- Main frame member of an underwater vehicle, in sea water; 100 a year.
- x is either side of the centreline, y runs aft, in mm.
- A Ø160 hull passes through it, y 150 to 500, axis 34 above the top face. At deck level its plugs stay within y 125 to 525 and x 42.
- Hull cradles stand on it from x 79 outwards, M5 at (103, 256), (103, 451).
- Legs, M6: (120, 203), (132, 470).
- Thruster arm mounts, M5: (70.6, 85.5), (89.9, 111.1), (131.9, 271.1), (138.3, 302.4), (63.3, 546), (57.2, 577.4).
- Stiffening angles below, M5: x 103, y 144, 161, 356, 468.
- M4: floats (107, 136), (107, 180), (107, 400), (103, 228), (103, 384); lamps (86, 131), (96, 131); posts (76, 138); end brackets (27, 85), (27, 633); sonar (11, 110); Doppler log (22, 592); anodes (32, 608); earth (74, 530), right only.
- Worst loads: thrust of 150 N fore or aft, 65 above the top face, at x 251, y 263; and 130 N upwards at x 212, y -1, when the vehicle is lifted by a front thruster.

Every neighbour bolts to one level, so a flat plate does the job: 6 mm 6061-T6, laser cut, drilled and tapped, then anodised. The seats and threads for the earth terminal and the anodes are masked, because the coating insulates. One cut sets all the positions, with no welding to pull them out of true.

The middle is open so that the hull can sink through. At the top face, where it is widest within the plate, the tube is 72 mm to each side, and the opening is 84 or more along it, narrowing to 79 at the aft end, which also lets water past. The outline steps out only where legs and main arm mounts need footing, to 153 mm at the widest.

Between the cradles the rail narrows to 24 mm, less a 5 mm thread. Thrust brings 150 N × 68 mm = 10,200 N mm to it. Over 19 × 6² / 6 = 114 mm³ that is 89 MPa, even if the stiffening angle took nothing. The same thrust acts 149 mm outboard of the rail, which adds at most 150 × 149 / 570 = 39 MPa in the deck's plane. Lifting by a front thruster is worse: 130 N × 257 mm = 33,400 N mm at the front cradle, where the rail is 30 mm wide. Over 30 × 6² / 6 = 180 mm³ that is 186 MPa. The twist, 130 × 113 = 14,700 N mm, adds 47 MPa of shear, which makes 203 MPa together, again with no help from the angle. Yield is about 275 MPa.

Floats, end brackets, anodes and stiffening angles get threads in the plate, so they need no nuts. The post screws are countersunk from below. Corners have 5 mm radii.

The part in build123d (millimetres):

```python
"""Deck. z = 0 is its underside, and its top face is at z = 6."""

import math
from collections import namedtuple
from types import SimpleNamespace
from build123d import *

PITCH = {2.5: 0.45, 3: 0.5, 4: 0.7, 5: 0.8, 6: 1, 8: 1.25, 10: 1.5, 12: 1.75, 14: 2, 16: 2}  # ISO metric coarse
TAP_DRILL = {2.5: 2.05, 3: 2.5, 4: 3.3, 5: 4.2, 6: 5, 8: 6.8, 10: 8.5, 12: 10.2, 14: 12, 16: 14}
CLEAR = {2.5: 2.8, 3: 3.4, 4: 4.5, 5: 5.5, 6: 6.6}
SINK_M4 = 9
Z = Vector(0, 0, 1)
SIDES = (1, -1)
Bore = namedtuple("Bore", "at along d depth kind sink", defaults=("", 0))  # kind: "tap" (blind), "tap through", "ream" or "flat" (bottom); sink: a countersink's diameter


def polar(r, angle, z=0):
    return Vector(r * math.cos(math.radians(angle)), r * math.sin(math.radians(angle)), z)


def round_about(count, first=0):
    return [first + 360 * k / count for k in range(count)]


def rod(d, length, at, along=Z):
    return Solid.make_cylinder(d / 2, length, Plane(at, z_dir=along))


def drill_depth(hole):
    """A blind thread is drilled three pitches deeper."""
    return hole.depth + (3 * PITCH[hole.d] if hole.kind == "tap" else 0)


def drill(holes):
    """Cuts these holes into the part that is being built."""
    tools = []
    for h in holes:
        tools.append(rod(h.d, h.depth, h.at, h.along))
        if h.kind == "tap":
            tools.append(rod(TAP_DRILL[h.d], drill_depth(h), h.at, h.along))
        if h.sink:
            tools.append(Solid.make_cone(h.sink / 2, h.d / 2, (h.sink - h.d) / 2, Plane(h.at, z_dir=h.along)))
    add(tools, mode=Mode.SUBTRACT)


def outline(points):
    """A closed face through (u, v) points; (u, v, radius) is reached on an arc, which turns left if the radius is positive."""
    edges = []
    for a, b in zip(points, [*points[1:], points[0]]):
        p, q = Vector(*a[:2]), Vector(*b[:2])
        if len(b) > 2:
            chord = q - p
            rise = math.copysign(abs(b[2]) - math.sqrt(max(b[2] ** 2 - chord.length ** 2 / 4, 0)), b[2])
            edges.append(Edge.make_three_point_arc(p, (p + q) / 2 + chord.normalized().cross(Z) * rise, q))
        elif (q - p).length > 1e-6:
            edges.append(Edge.make_line(p, q))
    face = Face(Wire(edges))
    return face if face.normal_at().Z > 0 else -face


def both_sides(half):
    return [*half, *((-p[0], p[1]) for p in reversed(half))]


STERN_Y = 662
CORNER = SimpleNamespace(
    name="Corner", pod=43, tip=-21.5, dome=0, cap_end=8, ring_end=19, neck=90, neck_end=106, neck_d=29, spigot=25, spigot_from=106, tail=113,
    screws=4, clocks=round_about(8, 22.5), screw=2.5, screw_r=19.25, screw_seat=1, screw_length=25, slot=5,
    stub=18, stub_z=0, stub_lean=10, stub_seat=19.4, stub_length=17, stub_turn=45, stub_seam=8, stub_grip=8,
    well=22, well_floor=-12, bead=31, oil_room=27, oil_floor=21, oil_hole=2.5, oil_r=12, oil_ports=[(21.5, 45, 14, 9), (21.5, 225, 14, 9)],  # compensator
    stator=34, stack=(56, 88), end_turns=3.5, rotor=19.6, rotor_bore=10, chamber=31.5, chamber_end=93.5, pilot=26, pilot_end=93.5,  # motor
    carrier_end=27, carrier_hub=20, cord=1.5, cord_floor=31.5, front_seat=37,
    shaft=8, bearing=16, bearing_w=5, inner_ring=10.6, passage=13, rear_seat=95.5, clip_d=16.8, seal_w=5,
    cable=6, bush=9, bush_z=47.5, bush_turn=180, tail_screw=2.5, tail_r=10.25, tail_length=10, hub_end=116, key_z=51, key_turns=(0,),
    prop=89, prop_hub=26, prop_z=(120, 146), prop_pitch=75, blade=(18, 3.6), pin=3, pin_length=16, cone_end=170, nut=6, shaft_end=179,
    core=1.2, core_turn=(4, 0),  # phase cores of 0.5 mm2
    rated=0.45, peak=1.1)
MAIN = SimpleNamespace(
    name="Main", pod=61, tip=-30, dome=-8, cap_end=14, ring_end=20, neck=112, neck_end=150, neck_d=44, spigot=36, spigot_from=160, tail=172,
    screws=6, clocks=round_about(6), screw=3, screw_r=27.75, screw_seat=7, screw_length=20, slot=6,
    stub=22, stub_z=-10, stub_lean=0, stub_seat=23, stub_length=20, stub_turn=30, stub_seam=0, stub_grip=7,
    well=32, well_floor=-16, bead=47, oil_room=40, oil_floor=19.5, oil_hole=3, oil_r=16, oil_ports=[(30.5, 150, 31, 6.5), (30, 150, 118, 12)],  # compensator
    stator=50, stack=(34, 78), end_turns=5, rotor=29.6, rotor_bore=13, chamber=46.5, chamber_end=112, pilot=38, pilot_end=140,  # motor
    carrier_end=28, carrier_hub=0, cord=2, cord_floor=47, front_seat=22,
    shaft=10, bearing=22, bearing_w=6, inner_ring=13.8, passage=19, rear_seat=150, clip_d=23, seal_w=7,
    cable=8, bush=11, bush_z=89, bush_turn=150, tail_screw=3, tail_r=14.5, tail_length=12, hub_end=176, key_z=89, key_turns=(0, -60),
    prop=111, prop_hub=36, prop_z=(181, 209), prop_pitch=88, blade=(23, 4.6), pin=4, pin_length=22, cone_end=224, nut=8, shaft_end=235,
    core=2.2, core_turn=(5.5, 1.8),  # phase cores of 1.5 mm2
    rated=1.5, peak=3.5)
CLAMP_Z = CORNER.key_z
ARM_SLOPE, ARM_SHIFT = 22, 10  # the arm meets the pod's axis this far from the clamp's middle
ARM_D = 18
ARM_START = 30
COLLAR_Z = MAIN.key_z
MAIN_ARM_D = 20
MAIN_ARM_DROP = 15
MAIN_ARM_START = 32
TWIST = 12  # of the corner thrusters about their arms
ARMS = {"front": (ARM_D, ARM_START, 165), "rear": (ARM_D, ARM_START, 122), "main": (MAIN_ARM_D, MAIN_ARM_START, 118)}  # diameter, start, middle of its block
ARM_Z = 165
FRONT_HUB, FRONT_SWEEP = (212, -1), -37  # where the arm meets the pod's axis
REAR_HUB, REAR_SWEEP = (180, 585), 11
MAIN_NOSE, MAIN_TOE = (233, 176, 216), 11.5


def sided(v, side):
    v = Vector(v)
    return Vector(side * v.X, v.Y, v.Z)


def station(kind, side):
    """The pod's plane, the start of its arm on the pod's axis (below it on a main thruster), and the arm's way towards the hull."""
    if kind == "main":
        out, along = polar(1, -MAIN_TOE), polar(1, 90 - MAIN_TOE)
        nose = Vector(MAIN_NOSE)
        hub, inward = nose + along * COLLAR_Z - Z * MAIN_ARM_DROP, -out
    else:
        (x, y), sweep_, flip = (FRONT_HUB, FRONT_SWEEP, 1) if kind == "front" else (REAR_HUB, REAR_SWEEP, -1)
        arm, slope, twist = polar(1, sweep_), math.radians(flip * ARM_SLOPE), math.radians(TWIST)
        down = -Z * math.cos(twist) - polar(1, sweep_ + 90) * math.sin(twist)
        along, out = down * math.cos(slope) - arm * math.sin(slope), arm * math.cos(slope) + down * math.sin(slope)
        hub, inward = Vector(x, y, ARM_Z), -arm
        nose = hub - along * (CLAMP_Z - flip * ARM_SHIFT)
    return Plane(sided(nose, side), x_dir=sided(out, side), z_dir=sided(along, side)), sided(hub, side), sided(inward, side)


DECK_T = 6
SADDLES_Y = (256, 451)
SADDLE_BOLT_X = 103
CRADLE_NECK = 79
POST_X = 76
POST_Y = 138
LEGS = [(120, 203), (132, 470)]
BLOCK_BOLT = 16
FLOAT_SCREWS = {"bow": [(107, 136)], "upper": [(107, 180), (107, 400)], "lower": [(SADDLE_BOLT_X, 228), (SADDLE_BOLT_X, 384)]}
STRINGER_X = 89
STRINGER_SCREWS = (144, 161, 356, 468)
BOND_DECK = (74, 530)
LAMP_X = 87
LAMP_Y = 17
LAMP_LENGTH = 109
LAMP_POST_T = 10
LAMP_POST_SCREWS = (-1, 9)
CAMERA_BACK, STERN_T = 66, 8
STERN_FACE = STERN_Y - 2 - STERN_T
ANGLE_HOLE = 19
ANGLE_FOOT_X = 27
SONAR_SCREW = (11, 110)
DVL_Y = 592
DVL_SCREW = 22
ANODE = (32, 608)
DECK_WINDOWS = [(0, 89, 36, 22), *((s * 45, 90, 16, 20) for s in SIDES)]  # x, y, width, length


def block_plane(kind, side):
    """On the arm's axis in the middle of its block: z along the arm, y up."""
    _, hub, inward = station(kind, side)
    return Plane(hub + inward * ARMS[kind][2], x_dir=Z.cross(inward), z_dir=inward)


def block_bolts(kind, side):
    return [block_plane(kind, side).from_local_coords((s * BLOCK_BOLT, 0, 0)) for s in SIDES]


def deck_holes():
    clear, tapped = [], [(*BOND_DECK, 4)]
    for s in SIDES:
        clear += [(p.X, p.Y, 5) for kind in ARMS for p in block_bolts(kind, s)] + [(s * SADDLE_BOLT_X, y, 5) for y in SADDLES_Y] + [(s * x, y, 6) for x, y in LEGS]
        clear += [(s * (LAMP_X + dx), LAMP_Y + LAMP_LENGTH + LAMP_POST_T / 2, 4) for dx in LAMP_POST_SCREWS] + [(s * SONAR_SCREW[0], SONAR_SCREW[1], 4), (s * DVL_SCREW, DVL_Y, 4)]
        tapped += [(s * x, y, 4) for x, y in (*(p for spots in FLOAT_SCREWS.values() for p in spots), ANODE)]
        tapped += [(s * SADDLE_BOLT_X, y, 5) for y in STRINGER_SCREWS]
        tapped += [(s * ANGLE_FOOT_X, y, 4) for y in (CAMERA_BACK + ANGLE_HOLE, STERN_FACE - ANGLE_HOLE)]
    return ([Bore((x, y, DECK_T), -Z, CLEAR[d], DECK_T + 1) for x, y, d in clear] + [Bore((x, y, DECK_T), -Z, d, DECK_T + 1, "tap through") for x, y, d in tapped]
            + [Bore((s * POST_X, POST_Y, 0), Z, CLEAR[4], DECK_T + 1, sink=SINK_M4) for s in SIDES])


def deck_outline():
    return outline(both_sides([(46, CAMERA_BACK + 0.5), (76, 72), (106, 106), (115, 150), (134, 196), (134, 212), (114, 236), (114, 250), (146, 260), (154, 308), (114, 322),
                               (114, 436), (145, 462), (145, 478), (96, 510), (80, 548), (72, 588), (46, 622), (46, STERN_FACE - 0.5)]))


def deck_plan():
    with BuildSketch() as plan:
        add(deck_outline())
        add(outline(both_sides([(18, 122), (22, 112), (52, 112), (62, 128), (62, 146), (CRADLE_NECK + 5, 149), (CRADLE_NECK + 5, 326), (STRINGER_X + 1, 340), (STRINGER_X + 1, 420), (CRADLE_NECK + 5, 434),
                                (CRADLE_NECK + 5, 494), (58, 526), (36, 536), (26, 574), (14, 580), (14, 636)])), mode=Mode.SUBTRACT)
        fillet(plan.vertices(), 5)
        for x, y, *size in DECK_WINDOWS:
            with Locations((x, y)):
                RectangleRounded(*size, 5, mode=Mode.SUBTRACT)
    return plan.sketch


with BuildPart() as deck:
    extrude(deck_plan(), DECK_T, Z)
    drill(deck_holes())

result = deck.part
```
